On top of a robot arm's turntable stand two upright cheeks that carry the shoulder. Your part joins them to the turntable's hub.

Datum: the turning axis on the hub's top face, x backward. The hub has M4 threads at x -20 and 24 on the middle line. The cheeks' inner faces are 30 mm apart, and each has M3 clearance holes at x -26 and 36, 6 mm up. Two sheet guards also need M3 threads: one guard lies level, 12 mm up, with screws at x 14.5, 5 mm to each side; the other stands upright at x -31, with screws 8 mm up and 3.5 mm to each side.

A gear turns between the cheeks, its teeth coming down to 15 mm above the hub. The shoulder drive's peak is 7.5 N m. Showers; 200 a year.

Every neighbour here wants a flat face square to the next one, so the part is a plain block: 72 mm long, 30 mm wide and 12 mm high. I saw it from 6061-T6 flat bar, drill and tap it, and anodise it with the threads masked.

The 30 mm width spaces the cheeks. The height of 12 mm puts the level guard where it belongs and leaves 3 mm under the gear's teeth. In front the block ends at x -31 to meet the upright guard, and behind it runs to x 41, which leaves 3.5 mm of metal behind the rear cheek screws.

Two 4.5 mm holes pass the M4 screws into the hub. They stand 44 mm apart along the arm, so the 7.5 N m peak loads them with about 170 N.

The cheek threads are 7 mm deep from each side and end short of the M4 holes. Those for the upright guard are 6 mm deep.

The model, in build123d:

```python
"""Shoulder block. Spaces the cheeks and bolts them to the hub"""

from math import radians, tan
from build123d import *

PITCH = {2: 0.4, 2.5: 0.45, 3: 0.5, 4: 0.7, 5: 0.8, 6: 1, 8: 1.25}
CORE = {2: 1.6, 2.5: 2.05, 3: 2.5, 4: 3.3, 5: 4.2, 6: 5, 8: 6.8}
CLEAR = {2: 2.4, 2.5: 2.9, 3: 3.4, 4: 4.5, 5: 5.5, 6: 6.6, 8: 9}
BLOCK_FROM, BLOCK_TO, BLOCK_W, BLOCK_H = -31, 41, 30, 12
BLOCK_BOLTS, CHEEK_SCREWS = (-20, 24), [(-26, 6), (36, 6)]
GUARD_SCREWS = [(14.5, y) for y in (-5, 5)]  # on the block's top
FRONT_GUARD_SCREWS = [(z, 8) for z in (-3.5, 3.5)]  # across and up the block's front


def facing(origin, way, x_dir=None):
    return Plane(origin=origin, x_dir=x_dir, z_dir=way).location


class Block(BasePartObject):
    """A box between two values of x, of y and of z."""

    def __init__(self, x, y, z, mode=Mode.ADD):
        super().__init__(Solid.make_box(x[1] - x[0], y[1] - y[0], z[1] - z[0], Plane((x[0], y[0], z[0]))), mode=mode)


def core_depth(d, depth):
    """A tap's hole is drilled three pitches deeper than its thread."""
    return depth + 3 * PITCH[d]


class Tapped(BasePartObject):
    """A blind metric thread down from z = 0, with the tap drill's hole below it."""

    def __init__(self, d, depth):
        r, deep = CORE[d] / 2, core_depth(d, depth)
        section = Wire.make_polygon([(0, 0, 0), (d / 2, 0, 0), (d / 2, 0, -depth), (r, 0, -depth), (r, 0, -deep), (0, 0, -deep - r / tan(radians(59)))])
        super().__init__(Solid.revolve(Face(section), 360, Axis.Z), mode=Mode.SUBTRACT)


BLOCK_THREAD, BLOCK_FRONT_THREAD = 7, 6

with BuildPart() as p:
    Block((BLOCK_FROM, BLOCK_TO), (-BLOCK_W / 2, BLOCK_W / 2), (0, BLOCK_H))
    with Locations([(x, 0) for x in BLOCK_BOLTS]):
        Hole(CLEAR[4] / 2)
    with Locations([facing((x, s * BLOCK_W / 2, z), (0, s, 0)) for x, z in CHEEK_SCREWS for s in (-1, 1)]):
        Tapped(3, BLOCK_THREAD)
    with Locations([(x, y, BLOCK_H) for x, y in GUARD_SCREWS]):
        Tapped(3, BLOCK_THREAD)
    with Locations([facing((BLOCK_FROM, y, z), (-1, 0, 0)) for y, z in FRONT_GUARD_SCREWS]):
        Tapped(3, BLOCK_FRONT_THREAD)

result = p.part
```
